Six fine wires in a sleeve, 3 mm thick together, run from a robot's palm into its thumb. The thumb swings 80° about an upright axis, and the wires must be held close to that axis so that they twist and are not dragged about.

Origin: the swing axis, at the top face of a small sensor board. The board is 7 mm wide and is held by two M2 screws at x −20.9 and −12.5, both at y 0; they can hold your part too. The lead should be gripped at x −3, y 2.5, 3 mm up, running at −55° to the x axis.

The wires have a large plug at one end and the motor at the other, so they can't be threaded through a hole. There is hardly any pull on them. Indoors, under a rubber boot. 200 a year.

Since the lead can't be threaded, the grip has to be open on one side. I make it a round seat of 2.8 mm with a slit of 1.6 mm on top. The fitter presses the 3 mm sleeve in from above, and the seat squeezes it slightly. The lips are 0.95 mm thick at the slit and thicker further out, so they bend only a little. It is mostly the soft sleeve that flattens as it passes, while the wires shift inside it.

The block round it is 5 mm wide and 3 mm long, and turned by 55 degrees into the line of the lead. Its centre lies 3.9 mm from the swing axis, so the wires are mostly twisted.

From there a flat strip, 6 mm wide and 1.5 mm thick, runs back to the board's two screws. It lies on the board, which supports it, and needs no screws of its own.

A skewed block with an undercut seat on a thin strip is awkward to mill but free to print. Sintered PA12 is tough enough for lips that bend a little at each fitting.

The part in CadQuery (millimetres):

```python
"""Lead clip. Holds the thumb's lead next to the swing axis.

Drawn on the hand's axes: the brief's origin, on the swing axis at the board's top face, lies at (22, -15, 39)"""

import cadquery as cq

CLEAR = {1.6: 1.8, 2: 2.4, 2.2: 2.5, 3: 3.4, 4: 4.5, 5: 5.5}
SWING_Y = -15
POST_X = 5.3
POST_L = 12.4
POST_W = 6
DOWEL_PITCH = 8.4
SENSOR_Z = 38
BOARD_T = 1
CLIP_AT = (19, -12.5, 42)
CLIP_TURN = -55
CLIP_T = 1.5
GRIP_SLIT = 1.6
GRIP_BORE = 2.8

POST_DOWELS = [(POST_X + side * DOWEL_PITCH / 2, SWING_Y) for side in (-1, 1)]

base = SENSOR_Z + BOARD_T
plate = (
    cq.Workplane("XY", origin=(POST_X - POST_L / 2, SWING_Y, base))
    .box(CLIP_AT[0] - POST_X + POST_L / 2 + 1, POST_W, CLIP_T, centered=(False, True, False))
    .edges("|Z")
    .fillet(1)
    .faces(">Z")
    .workplane(origin=(0, 0, 0))
    .pushPoints(POST_DOWELS)
    .hole(CLEAR[2])
)

grip = (
    cq.Workplane("XY", origin=(0, 0, base - CLIP_AT[2]))
    .box(3, 5, 2.1 - (base - CLIP_AT[2]), centered=(True, True, False))
    .edges("|X and >Z")
    .fillet(1)
    .cut(cq.Workplane("YZ").circle(GRIP_BORE / 2).extrude(1.5, both=True))
    .cut(cq.Workplane("XY").box(3, GRIP_SLIT, 3, centered=(True, True, False)))
    .rotate((0, 0, 0), (0, 0, 1), CLIP_TURN)
    .translate(CLIP_AT)
)

result = plate.union(grip)
```
